The 3 mm top panel of a drawer case hangs from a desk by screws, and its front pair, 2.9 mm thick and 142 mm apart, each pull with about 70 N, perhaps 160 N with prying; this part stiffens the panel there from below. With the midpoint between the two screws as datum, the panel's front edge is 38 mm ahead, the drawer's side walls pass 108 mm either side with 1 mm of play and must be free to rise beside the part, and the drawer's rear wall passes 8 mm below the panel, under screw heads 2.4 mm high. It is out of sight, and 2,000 are used a year.

A strip glued flat under the panel is the simplest stiffener. Of the 8 mm above the drawer's rear wall, the screw heads need 2.4 mm. A 3 mm strip leaves 2.6 mm clear. Glued to a 3 mm panel it doubles the thickness, and the section becomes four times as strong in bending.

It is 210 mm long, so its ends stay 3 mm short of the drawer's side walls, or 2 mm with the play taken up, and the walls can rise past them. A width of 40 mm spreads the pull 20 mm to each side of the screw line.

Two 3.3 mm holes clear the screws and also take pins that locate the strip while the glue sets. It is laser-cut from MDF and symmetrical, so it fits either way round.

CAD program (CadQuery, mm):

```python
"""Case rail."""

import cadquery as cq

T = 3
MOUNT_D = 3.3
MOUNT_X = 142
RAIL_L, RAIL_W = 210, 40             # doubles the top at the front screws; the drawer sides pass its ends

result = (
    cq.Workplane("XY")
    .rect(RAIL_L, RAIL_W)
    .extrude(T)
    .faces(">Z")
    .workplane(origin=(0, 0, T))
    .pushPoints([(-MOUNT_X / 2, 0), (MOUNT_X / 2, 0)])
    .hole(MOUNT_D)
)
```
